Crews strap two battery packs to this tray beside the drone, then slide it into the box from the rear. Datum: the aircraft's centre, y to the rear.

Each pack is 100 x 215 mm and weighs 5.5 kg. They stand at x ±51, centred on y -8, on two soft pads that lie across the tray at y -100 and 84, each 200 x 24 mm and 2 mm thick. Two 25 mm straps go round both packs and the tray, at y -59 and 43. M3 stops stand before and behind each pack, at y -118.8 and 102.8 on its centreline; their screws' heads stand 1.65 mm below the tray, and pass over the rear cross bar.

The tray runs in two side grooves, 3.4 mm high, whose floors are 218 mm apart. Cross bars lie 4 mm below the grooves. In front, a soft pad's face is at y -157. The door's inner face is at y 109; it has a slot 124.5 mm wide and 4.5 mm high, and may push on the tray. Gloved hands must be able to carry the loaded tray and pull it out. 200 a year.

A flat sheet does it all: runner, carrier and handle. I rout it from 3 mm phenolic laminate, which slides in the 3.4 mm grooves and doesn't conduct near the packs.

It is 217.2 mm wide, 0.8 mm less than the grooves allow. The front edge squeezes the pad by 0.5 mm. The rear shoulders end 0.1 mm short of the door, so the shut door holds the tray. A 120 mm tongue passes through the door's slot and has a 100 x 30 mm hand slot; a second one at the front makes it a two-handed carrier. Four gloved fingers need about that size: 90 x 22 mm would be 10 mm too short and 8 mm too narrow. The slots are centred on y -134 and 120. While the tray is in, the rear cross bar lies under the first 4 mm of the rear one, and the other 26 mm take the fingertips that pull it. The tongue keeps 10 mm of sheet on each side of its slot and behind it, and passes the door's 124.5 mm slot as it is. With half of the 11 kg on that handle, each side takes 27 N and sees about 42 MPa, less than half of the 100 MPa or so at which phenolic laminate breaks in bending.

Strap slots lie just outside the packs. Twenty windows take out weight and let air reach the packs.

With 11 kg spread evenly, the weakest line sees about 16 MPa. An unsupported sheet would sag some 7 mm, more than the 2.35 mm between the stop screws' heads and the rear cross bar. But the packs bear on two pads: if the 31 mm of whole sheet under the front one took its half of the load alone, it would see 31 MPa and sag 14 mm. The stiff packs must bridge it, which is to be tested.

The model, in build123d:

```python
"""Battery tray."""

import math
from build123d import *

CLEAR = {2.5: 2.9, 3: 3.4, 4: 4.5, 5: 5.5}
PLATE_T = 3
RAIL = 12
RAIL_X = 116
GROOVE_DEPTH = 5
TRAY_X = RAIL_X - RAIL + GROOVE_DEPTH - 0.4
TRAY_Y = (-157.5, 108.9)
TONGUE_W, TONGUE_END, HAND_SLOT, HAND_SLOT_Y = 120, 145, (100, 30), [-134, 120]  # each slot takes four gloved fingers
TRAY_SLOTS = [(x, y) for x in (-72, -25, 25, 72) for y in (-76, -42, -8, 26, 60)]
BATTERY = (100, 215, 125)
BATTERY_Y = -8
STRAP_Y = [-59, 43]
STRAP = (25, 1.2)
BATTERY_X = BATTERY[0] / 2 + 1
TRAY_STOPS = [(s * BATTERY_X, BATTERY_Y + t * (BATTERY[1] / 2 + 3.3)) for s in (-1, 1) for t in (-1, 1)]


def outline(points):
    """A face through corners (x, y), or (x, y, radius) where they are rounded."""
    corners, ends, edges = [Vector(p[0], p[1]) for p in points], [], []
    for k, (p, at) in enumerate(zip(points, corners)):
        a, b = (corners[k - 1] - at).normalized(), (corners[(k + 1) % len(points)] - at).normalized()
        radius, half = p[2] if len(p) > 2 else 0, math.radians(a.get_angle(b)) / 2
        ends.append((at + a * (radius / math.tan(half)), at + (a + b).normalized() * (radius / math.sin(half) - radius) if radius else None, at + b * (radius / math.tan(half))))
    for k, (start, middle, end) in enumerate(ends):
        if (start - ends[k - 1][2]).length > 1e-5:
            edges.append(Edge.make_line(ends[k - 1][2], start))
        if middle is not None:
            edges.append(Edge.make_three_point_arc(start, middle, end))
    face = Face(Wire(edges))
    return face if face.normal_at().Z > 0 else -face


def both_sides(half):
    """Corners right of the y axis, and their mirror image."""
    return [*half, *((-p[0], *p[1:]) for p in reversed(half) if p[0])]


def holes(points, d):
    """Holes in the sketch that is being built."""
    with Locations(*points):
        Circle(d / 2, mode=Mode.SUBTRACT)


front, rear = TRAY_Y
with BuildPart() as tray:
    with BuildSketch():
        add(outline(both_sides([(TRAY_X, front, 8), (TRAY_X, rear, 2), (TONGUE_W / 2, rear, 2.1), (TONGUE_W / 2, TONGUE_END, 12)])))
        with Locations(*TRAY_SLOTS):
            RectangleRounded(36, 24, 6, mode=Mode.SUBTRACT)
        with Locations(*[(0, y) for y in HAND_SLOT_Y]):
            SlotOverall(*HAND_SLOT, mode=Mode.SUBTRACT)
        with Locations(*[(s * (BATTERY[0] + 2.5), y) for s in (-1, 1) for y in STRAP_Y]):
            SlotCenterToCenter(STRAP[0], 3, rotation=90, mode=Mode.SUBTRACT)
        holes(TRAY_STOPS, CLEAR[3])
    extrude(amount=PLATE_T)

result = tray.part
```
